Each finger of a prosthetic hand has two hinges, and one kind of pin should serve both.

- The outer member is a hollow steel phalanx with two 2.5 mm bores. Its outer seats are flat and 12.8 mm apart.
- Around each bore a circle of 5 mm diameter is clear for whatever holds the pin. At the knuckle it is a recess about 0.4 mm deep; at the middle joint the seat stands about 0.1 mm proud of the flank.
- The inner member turns on the pin in 2.5 mm bores. At the knuckle it reaches to 5.25 mm either side of the middle, with two ears 2.55 mm thick; the phalanx's walls outside them are 1 mm thick.
- Worst load: 1,130 N across the pin at the knuckle, shared by both sides.
- It swings up to about 90° and must not work its way out in daily use. Sweat reaches it.
- 16,000 a year.

At 16,000 a year a headed pin from wire is the cheapest form, and 304 stands sweat and can be formed cold. One head is made in the header; the second is spun over once the pin is in place, so nothing can unscrew.

The shank is 2.45 mm, which leaves 0.05 mm to run in. Two shear planes share the load: 1,130 / 2 / 4.71 = 120 MPa, which is little. Bending asks far more. From the middle of a wall to the middle of an ear is 0.5 + 0.15 + 1.28 = 1.93 mm, so the pin bends under 565 × 1.93 = 1,090 N mm, or about 755 MPa at its surface. Annealed 304 yields at about 200 MPa and would fold. Wire drawn to a yield strength of 600 MPa folds only at 600 × 2.45³ / 6 = 1,470 N mm, so it carries the worst load, though its surface may yield a little. The wire must be ordered to at least that strength.

The grip is 12.8 mm, seat to seat. The heads are 3.8 mm across, inside the 5 mm circles, and 0.6 mm high, so they stand out from the flanks by about 0.2 mm at the knuckle and 0.7 mm at the middle joint. Each has a hollow 0.4 mm deep, which leaves a thin rim to roll over instead of a solid end.

CAD program (build123d, mm):

```python
"""Pivot pin, drawn as fitted, with both heads formed. It is supplied with one head; the second is spun over after fitting."""

from build123d import *

PLAN = Plane.XY
PIVOT = 2.5
PLAY = 0.05
PIVOT_GRIP, PIVOT_HEAD, HEAD_HIGH = 12.8, 3.8, 0.6


def spin(profile, plane=PLAN, mode=Mode.ADD):
    """Revolves a profile of (diameter, z) about the plane's normal."""
    with BuildSketch(Plane(plane.origin, plane.x_dir, -plane.y_dir)) as sketch:
        with BuildLine():
            Polyline([(d / 2, z) for d, z, *_ in profile], close=True)
        make_face()
    revolve(sketch.sketch, Axis(plane.origin, plane.z_dir), mode=mode)


def pin_head(d, grip):
    """Half a pivot pin, from its middle outward; the head is hollow."""
    head, top = PIVOT_HEAD + d - PIVOT, grip / 2 + HEAD_HIGH
    return [(d - PLAY, grip / 2), (head, grip / 2), (head, grip / 2 + HEAD_HIGH / 2), (head - 0.6, top), (d - 0.5, top), (d - 1, top - 0.4), (0, top - 0.4)]


d = PIVOT
grip = PIVOT_GRIP

with BuildPart() as pin:
    spin([(across, -z) for across, z in reversed(pin_head(d, grip))] + pin_head(d, grip))

result = pin.part
```
